In a drone's camera gimbal, one arm links the yaw motor above to the roll motor behind the camera. Datum: the crossing of the two axes; x forward along roll, z up along yaw, in mm.
- The yaw motor's face, 28 wide, lies at z = 49, with four M2 threads on a 16 circle, at 45 degrees to x.
- The roll motor, 28 wide and 16 long, has its back at x = -53, with the same four threads.
- A ribbon 3 wide comes down the yaw axis and runs to the top of the roll motor at x = -47, through a soft bush 4.9 wide.
- The camera swings ahead of x = -37, within 44 of the roll axis above it and 47 below it; keep that free.
- It carries 0.3 kg, shaken at 3 g. It must be stiff, since any give blurs the picture.
- Outdoors, in sight. 2,000 a year.

Two motor seats at right angles, and a free space between them for the camera, lead to an L. I cast it in A380: a die gives seats, cup and bend in one stiff piece, while a bent sheet would need a separate cup.

The band is 20 mm wide, 3.8 thick above and 6 down the back; the die's draft makes it 0.9 thinner at its edges. The load, 0.3 x 9.81 x 3 = 9 N at 53 mm, gives 9 x 53 / 34 mm³ = 14 MPa, so stiffness decides here and not strength. The upper band, with 64 mm⁴ and 71,000 MPa, bends between the yaw motor's edge and the back, and tips the camera by 9 x (51² - 14²) / (2 x 71,000 x 64) = 0.0024 rad, or 0.14 degrees, at the full 3 g up and down. Fore and aft the same load pulls 47 mm below the band, and tips the camera by 9 x 47 x (51 - 14) / (71,000 x 64) = 0.0034 rad, or 0.2 degrees. Whether the picture stays sharp is still open: try a milled arm in flight before the die is cut. The bend has a large radius, 20 mm outside, which stiffens the corner and stays out of the camera's swing.

The roll motor sits in a cup 34 mm wide that shields its fixed half and leaves the turning half free. A notch in the cup's top lets the ribbon in, and a 5 mm hole on the yaw axis takes its bush. The screw holes are drilled and countersunk, four from below and four from behind, and the arm is painted.

The part in FreeCAD (millimetres):

```python
"""Yaw arm."""

import math

import FreeCAD as App
import Part
from FreeCAD import Vector

CAMERA_Z = 173
SPIDER_Z = 250
COUPLING_HIGH = 12
BIG_MOTOR = (28, 16, 16)
YAW_ARM_BACK = 53
ARM_T = 4
CABLE_HOLE = 5
HEAD_SUNK = 0.3
X, Y, Z = Vector(1, 0, 0), Vector(0, 1, 0), Vector(0, 0, 1)


def way(heading):
    h = math.radians(heading)
    return Vector(math.cos(h), math.sin(h), 0)


def slope(degrees):
    return math.tan(math.radians(degrees))


def post(at, along, d, length, draft=0.0):
    """A round boss or bore; it narrows by the draft as it goes."""
    if draft:
        return Part.makeCone(d / 2, d / 2 - length * slope(draft), length, at, along)
    return Part.makeCylinder(d / 2, length, at, along)


def rounded_rectangle(width, height, radius, z):
    arcs = []
    for k, (sx, sy) in enumerate(((1, 1), (-1, 1), (-1, -1), (1, -1))):
        centre = Vector(sx * (width / 2 - radius), sy * (height / 2 - radius), z)
        arcs.append(Part.makeCircle(radius, centre, Z, 90 * k, 90 * k + 90))
    edges = []
    for arc, following in zip(arcs, arcs[1:] + arcs[:1]):
        edges += [arc, Part.makeLine(arc.Vertexes[-1].Point, following.Vertexes[0].Point)]
    return Part.Wire(edges)


def pad(placement, size, radius, length, draft=0.0):
    """A rounded rectangular pad or pocket that stands on a plane, with draft."""
    shrink = abs(length) * slope(draft)
    wires = [
        rounded_rectangle(size[0] - 2 * less, size[1] - 2 * less, max(radius - less, 0.25), z)
        for z, less in ((0, 0), (length, shrink))
    ]
    return Part.makeLoft(wires, True, True).transformed(placement.toMatrix())


def turned(points, at=Vector(0, 0, 0), along=Z):
    """A solid of revolution from (radius, length) points."""
    profile = [Vector(r, 0, z) for r, z in points]
    solid = Part.Face(Part.makePolygon(profile + profile[:1])).revolve(Vector(0, 0, 0), Z, 360)
    return solid.transformed(App.Placement(at, App.Rotation(Z, along)).toMatrix())


def hole(at, along, d, depth, sink=0):
    """A machined hole: its mouth, the way it runs, and whether it is countersunk."""
    r = d / 2
    if not sink:
        return post(at - along * 0.5, along, d, depth + 0.5)
    mouth = [(0, -1), (sink / 2, -1), (sink / 2, 0), (r, sink / 2 - r)]
    return turned(mouth + [(r, depth), (0, depth)], at, along)


def ring_of(circle, turn=45):
    return [way(turn + 90 * k) * (circle / 2) for k in range(4)]


def gimbal_arm_cup(back, motor):
    return post(X * -back, X, motor[0] + 1, motor[1] - 4, -2)


def ribbon_notch(back, motor):
    placement = App.Placement(Vector(-back + ARM_T + 1.2, 0, motor[0] / 2 + 2), App.Rotation(Y, Z, X))
    return pad(placement, (5, 5), 0.8, motor[1] - ARM_T - 5, -2)


def gimbal_arm_band(back, rise, cup_r, y, inset):
    """The outline of the L at y, with all its sides moved in by the inset."""
    x, bend = -back + 1, min(20, rise - cup_r + 2)
    left, right = x - 2 + inset, x + ARM_T - inset
    top, under = rise - 0.2 - inset, rise - ARM_T + inset
    end, foot = -4 - inset, cup_r - 3 + inset
    outer, inner = bend - inset, bend - 4 + inset
    k = 1 - math.sqrt(0.5)

    def p(px, pz):
        return Vector(px, y, pz)

    return Part.Wire([
        Part.makeLine(p(end, top), p(left + outer, top)),
        Part.Arc(p(left + outer, top), p(left + k * outer, top - k * outer), p(left, top - outer)).toShape(),
        Part.makeLine(p(left, top - outer), p(left, foot)),
        Part.makeLine(p(left, foot), p(right, foot)),
        Part.makeLine(p(right, foot), p(right, under - inner)),
        Part.Arc(p(right, under - inner), p(right + k * inner, under - k * inner), p(right + inner, under)).toShape(),
        Part.makeLine(p(right + inner, under), p(end, under)),
        Part.makeLine(p(end, under), p(end, top)),
    ])


def gimbal_arm_casting(back, rise, seat, motor, width):
    """An L: its seat looks up at z = rise, on the z axis, and its cup takes a motor on the x axis, with the floor at x = -back."""
    d, length, _ = motor
    cup_r, t = d / 2 + 3, ARM_T
    inset = width / 2 * slope(2.5)
    sections = [gimbal_arm_band(back, rise, cup_r, y, less) for y, less in ((-width / 2, inset), (0, 0), (width / 2, inset))]
    arm = Part.makeLoft(sections, True, True)
    arm = arm.fuse(turned([(0, rise - t - 0.3), (seat / 2 - 1, rise - t + 0.05), (seat / 2, rise - t + 1), (seat / 2, rise), (0, rise)]))
    arm = arm.fuse(turned([(0, -back - 3.1), (cup_r - 1.5, -back - 2.6), (cup_r, -back - 1), (cup_r, -back + length - 5.3), (cup_r - 1, -back + length - 5), (0, -back + length - 5)], along=X))
    arm = arm.removeSplitter()
    return arm.cut(gimbal_arm_cup(back, motor)).cut(ribbon_notch(back, motor))


def gimbal_arm_holes(back, rise, motor):
    holes = [hole(at + Z * (rise - ARM_T - 0.1), Z, 2.4, ARM_T + 1, sink=4.5 + 2 * HEAD_SUNK) for at in ring_of(BIG_MOTOR[2])]
    holes += [hole(Vector(-back - 2.8, at.x, at.y), X, 2.4, 4, sink=4.5) for at in ring_of(motor[2])]
    return holes + [hole(Z * (rise - ARM_T - 0.3), Z, CABLE_HOLE, ARM_T + 1)]  # the ribbon's way


YAW_RISE = SPIDER_Z - COUPLING_HIGH - BIG_MOTOR[1] - CAMERA_Z
YAW_ARM = (YAW_ARM_BACK, YAW_RISE, BIG_MOTOR[0], BIG_MOTOR, 20)

result = gimbal_arm_casting(*YAW_ARM)
for tool in gimbal_arm_holes(YAW_ARM_BACK, YAW_RISE, BIG_MOTOR):
    result = result.cut(tool)
result = result.removeSplitter()
Part.show(result)
```
